Two small gear motors tilt the wrist of a robotic hand, each through one pinion. Distances run along the shaft from the gearbox face.
- Shaft: 3 mm, 2.5 mm over its flat, 10 mm long. It gives 0.1 N·m steadily and 0.22 N·m at its limit. The gearbox must not be loaded by pressing.
- Mating gear: a brass sector of a 64-tooth wheel, module 0.8, pressure angle 20°, profile shift −0.4, at 29.6 mm centre distance. It lies from 1.5 to 5.5 mm.
- Reduction: 6.4 to 1.
- A printed saddle, 6.2 mm wide, supports the outer end from 6.5 mm on.
- Dry room; two needed a year.

A reduction of 6.4 from 64 teeth means 10 teeth, and the centre distance is the standard one, so the sector's shift of −0.4 has to be met with +0.4 here. That also nearly removes the undercut that ten teeth would otherwise have, and leaves 1.8 mm of wall between bore and tooth root.

At 0.22 N·m the tooth carries 0.22 / 0.004 = 55 N. Over 4 mm of contact, with a form factor of about 0.3, that bends it with some 57 MPa: too much for a printed tooth, little for steel. So it is turned from free-cutting bar, hobbed and blackened.

The teeth are 5 mm wide, from 1 to 6 mm, and overlap the sector by 0.5 mm each side. A 6 mm journal runs on to 10 mm and shares the side load with the saddle. The broached D is 0.02 mm over the shaft, so it slides on and is fixed with retaining compound.

CAD program (CadQuery, mm):

```python
"""Tilt pinion. Drawn on its motor's shaft, from the gearbox's face."""

import math
import cadquery as cq

PLAY = 0.3  # chamfer on the journal's end, and lead-in of the bore
N20_SHAFT = 3
N20_FLAT = 2.5
N20_SHAFT_L = 10
D_BORE, D_FLAT = N20_SHAFT + 0.02, N20_FLAT + 0.02  # broached, to slide onto the motor's shaft
JOURNAL_D = 6  # stub beyond the teeth: it runs in a saddle, which shares the side load with the gearbox
MODULE = 0.8
PRESSURE_ANGLE = 20
PINION_TEETH = 10
SHIFT = 0.4
PINION_BACKLASH = 0.02
PINION_R = MODULE * (PINION_TEETH / 2 + 1 + SHIFT)
PINION_GAP, PINION_W = 1, 5  # from the gearbox's face


def d_shaft(d, flat, z0, z1):
    """A shaft along z with its flat toward +y."""
    y = flat - d / 2
    x = math.sqrt((d / 2) ** 2 - y**2)
    return (
        cq.Workplane("XY", origin=(0, 0, z0))
        .moveTo(x, y)
        .threePointArc((0, -d / 2), (-x, y))
        .close()
        .extrude(z1 - z0)
    )


def n20_bore(z0, z1):
    """The broached D of a metal hub; the shaft enters at z0."""
    lead_in = cq.Solid.makeCone(D_BORE / 2 + PLAY, 0, D_BORE / 2 + PLAY, pnt=cq.Vector(0, 0, z0))
    return d_shaft(D_BORE, D_FLAT, z0, z1).union(cq.Workplane(obj=lead_in))


def tooth_gap(teeth, shift, backlash):
    """The room between two involute teeth, on the x axis."""
    pressure, pitch = math.radians(PRESSURE_ANGLE), MODULE * teeth / 2
    base, root, past_tip = pitch * math.cos(pressure), pitch + MODULE * (shift - 1.25), pitch + MODULE * (shift + 1.1)
    width = MODULE * (math.pi / 2 - 2 * shift * math.tan(pressure)) + backlash

    def involute(r):
        a = math.acos(min(base / r, 1))
        return math.tan(a) - a

    def flank(r, side):
        a = side * (width / (2 * pitch) - involute(pitch) + involute(r))
        return (r * math.cos(a), r * math.sin(a))

    radii = [base + (past_tip - base) * (k / 6) ** 1.5 for k in range(7)]
    lower = [flank(r, -1) for r in radii]
    upper = [flank(r, 1) for r in reversed(radii)]
    return (
        cq.Workplane("XY", origin=(0, 0, PINION_GAP))
        .moveTo(*flank(root, -1))
        .lineTo(*lower[0])
        .spline(lower[1:], includeCurrent=True)
        .threePointArc((past_tip, 0), upper[0])
        .spline(upper[1:], includeCurrent=True)
        .lineTo(*flank(root, 1))
        .threePointArc((root, 0), flank(root, -1))
        .close()
        .extrude(PINION_W)
    )


pinion = cq.Workplane("XY", origin=(0, 0, PINION_GAP)).circle(PINION_R).extrude(PINION_W)
gap = tooth_gap(PINION_TEETH, SHIFT, PINION_BACKLASH)
for k in range(PINION_TEETH):
    pinion = pinion.cut(gap.rotate((0, 0, 0), (0, 0, 1), 360 * k / PINION_TEETH))

journal = (
    cq.Workplane("XY", origin=(0, 0, PINION_GAP))
    .circle(JOURNAL_D / 2)
    .extrude(N20_SHAFT_L - PINION_GAP)
    .faces(">Z")
    .edges()
    .chamfer(PLAY)
)

result = pinion.union(journal).cut(n20_bore(PINION_GAP, N20_SHAFT_L))
```
